Two of these pieces hold an encoder by its round flange on an adapter, and let it be turned to set its index before they are tightened. With 500 units a year, that is 1,000 pieces.

Take the adapter's face as datum. The flange begins there with a lip 63.5 mm across and 2.5 mm thick. A groove follows, 58.4 mm across, up to 5.6 mm; then the body is 63.5 mm again. The adapter is 70 mm square with M4 threads on a 55 mm square about the encoder's axis, two for each piece. Both pieces must go on from the side, with the encoder in place.

The encoder weighs 0.45 kg and reaches 65 mm back, so its weight gives at most 0.3 N m. It must not creep under vibration. Oil mist and dust are about.

The clamp has to press the lip, not the adapter. Its recess is therefore 2.4 mm deep on a 2.5 mm lip: the plate rides 0.1 mm off the face, and the screws bend it down onto the lip. That gap sets the grip, so the recess is milled, while the outline and holes are laser-cut from 5 mm plate.

S355 steel gives a stiff tongue in the 3.1 mm groove. The tongue is 2.6 mm thick, leaves 0.5 mm free behind it, and overlaps the lip by 2.25 mm. Its bore is 59 mm round the 58.4 mm groove, so the encoder turns freely until the screws are tight.

Each piece is 70 × 27.7 mm, flush with the adapter's sides. A 14.6 mm gap stays between the two, so they never touch. Holes are 4.5 mm, outer corners 1 mm. Zinc, 8 µm thick, keeps off rust.

CAD program (FreeCAD, mm):

```python
"""Encoder clamp."""

import FreeCAD as App
import Part
from FreeCAD import Vector

CLEAR = {2.5: 2.9, 3: 3.4, 4: 4.5}
ADAPTER = 70
CLAMP_SQUARE, CLAMP_T, CLAMP_GAP, CLAMP_R = 55, 5, 14.6, 1
CLAMP_LIFT = 0.1  # each clamp rides on the encoder's lip, this far off the adapter
SERVO_D = 63.5
SERVO_LIP = 2.5
SERVO_GROOVE_D = 58.4
CLAMP_BORE, CLAMP_RECESS = SERVO_GROOVE_D + 0.6, SERVO_D + 0.7


def square(side):
    return [(i * side / 2, j * side / 2) for i, j in ((1, 1), (-1, 1), (-1, -1), (1, -1))]


def step(d, z0, z1, x=0, y=0):
    """A round step from z0 to z1, at x, y."""
    return Part.makeCylinder(d / 2, z1 - z0, Vector(x, y, z0))


plate = Part.makeBox(ADAPTER, (ADAPTER - CLAMP_GAP) / 2, CLAMP_T,
                     Vector(-ADAPTER / 2, CLAMP_GAP / 2, 0))
corners = [e for e in plate.Edges if e.BoundBox.ZLength > CLAMP_T / 2]
clamp = plate.makeFillet(CLAMP_R, corners)
clamp = clamp.cut(step(CLAMP_BORE, 0, CLAMP_T))
for x, y in square(CLAMP_SQUARE)[:2]:
    clamp = clamp.cut(step(CLEAR[4], 0, CLAMP_T, x, y))
clamp = clamp.cut(step(CLAMP_RECESS, 0, SERVO_LIP - CLAMP_LIFT))

result = clamp
Part.show(result)
```
